The rod carries the piston of a small air cylinder at one end and the customer's load at the other. Let zero be the shoulder behind the customer's M8 x 1.25 thread, with 20 mm of rod ahead of it. The customer's fork screws onto that thread, and a lock nut tightens against the fork.

Behind zero, the cylinder's nose begins at 4 mm with the rod fully in. A 7 mm spanner, 3 mm thick, must hold the rod in that gap. The rod slides 125.5 mm through an 8 mm bronze bush and a polyurethane seal, at up to 1 m/s.

The piston's front face meets the rod at 153.5 mm. The piston has a 6 mm bore from there, a 6 x 1 O-ring near 187 mm, and an M6 thread from 189.9 to 201 mm. It is tightened to 2.5 N m.

Air force reaches 314 N and stop blows 1500 N, all along the axis. The rod works in damp air at -20 to +80 °C. Quantity: 20,000 a year.

A wet rod under a polyurethane lip must stay smooth and free of rust. I take ground 303 stainless bar, which turns well, and grind and polish the shank to 7.96 mm, leaving 0.04 mm in the bush.

The M8 end has a 3 mm relief of 6.4 mm diameter, just under the thread's root, so a nut can run up to the square shoulder. Two flats 7 mm across and 3.5 mm long follow directly, within the 4 mm gap. The shoulder is no seat to tighten against: its face is at most 7.36 mm across, and an M8 nut's countersink is 8 mm or more. The nut locks against the fork.

At the piston the rod steps down to a 6 mm pin, 45.9 mm long, with M6 on its last 10 mm. The plain part locates the piston and seats the O-ring.

Tightening gives about 2.5 / (0.2 × 0.006) = 2080 N of clamp load. That is 103 MPa on M6's 20.1 mm², and more than the 1500 N blow, so the joint stays closed.

The part in CadQuery (millimetres):

```python
"""Piston rod along Z. Its tip is at z = 0, so the brief's zero, the shoulder, is at z = 20."""

import cadquery as cq

STROKE = 125
STROKE_OVER = 0.5  # the piston runs this much further, so that every cylinder lies within ISO 6432's +1.5 / 0
BARREL_L = STROKE + 36
EDGE = 0.3
FIT = 0.03  # comes off a shaft that is pushed into its seat
CAP_L = 16
MOUNT_L = 20
SPIGOT_L = 7
ROD_D, ROD_PLAY = 8, 0.04
ROD_END_L = 20
ROD_CHAMFER = 0.9
NECK_D, NECK_L = 6.4, 3  # thread relief, under the root of 6.47: a nut runs up to the shoulder
ROD_OUT = 4  # rod shoulder to nose, with the rod in
FLATS, FLATS_L = 7, 3.5  # square-ended, for a 7 mm spanner 3 thick
PIN_D = 6
PIN_THREAD_L = 10
PIN_CHAMFER = 0.7
PIN_PLAIN = 2  # plain length from the O-ring's room to the M6 thread
PAD_T = 2
BOSS_L = 21
MAGNET_T = 4
MAGNET_PLAY = 0.2
SOCKET_L = 2
CAP_END = CAP_L + MOUNT_L
TRAVEL = STROKE + STROKE_OVER
PISTON_L = BARREL_L - 2 * SPIGOT_L - TRAVEL - 2 * PAD_T
HALF_L = (PISTON_L - MAGNET_T - MAGNET_PLAY) / 2
HUB_L = MAGNET_T + MAGNET_PLAY + SOCKET_L
X_NOSE = ROD_END_L + ROD_OUT
X_FRONT = X_NOSE + CAP_END
X_REAR = X_FRONT + BARREL_L
X_PISTON_REAR = X_REAR - SPIGOT_L - PAD_T
X_PISTON_FRONT = X_PISTON_REAR - PISTON_L
X_ROD_SHOULDER = X_PISTON_FRONT - BOSS_L
X_HUB_END = X_PISTON_FRONT + HALF_L + HUB_L
ROD_L = X_HUB_END + PIN_PLAIN + PIN_THREAD_L


def section(points):
    """Half a section through the Z axis, from (radius, z) corners."""
    return cq.Workplane("XZ").polyline(points).close()


def rod_end_outline():
    """From the tip over thread, neck and shoulder to the ground shank."""
    r, shank, step = ROD_D / 2, (ROD_D - ROD_PLAY) / 2, (ROD_D - NECK_D) / 2
    neck = ROD_END_L - NECK_L
    return [(r - ROD_CHAMFER, 0), (r, ROD_CHAMFER), (r, neck - step), (NECK_D / 2, neck), (NECK_D / 2, ROD_END_L), (shank - EDGE, ROD_END_L), (shank, ROD_END_L + EDGE)]


def rod_pin_outline():
    """From the shank over the piston's pin to the inner end."""
    r, thread = (PIN_D - FIT) / 2, ROD_L - PIN_THREAD_L
    return [((ROD_D - ROD_PLAY) / 2, X_ROD_SHOULDER), (r, X_ROD_SHOULDER), (r, thread), (PIN_D / 2, thread), (PIN_D / 2, ROD_L - PIN_CHAMFER), (PIN_D / 2 - PIN_CHAMFER, ROD_L)]


rod = section([(0, 0), *rod_end_outline(), *rod_pin_outline(), (0, ROD_L)]).revolve(360, (0, 0, 0), (0, 1, 0))

# spanner flats
flats = (
    cq.Workplane("XY")
    .workplane(offset=ROD_END_L)
    .pushPoints([(-(FLATS + ROD_D) / 2, 0), ((FLATS + ROD_D) / 2, 0)])
    .rect(ROD_D, 2 * ROD_D)
    .extrude(FLATS_L)
)

result = rod.cut(flats)
```
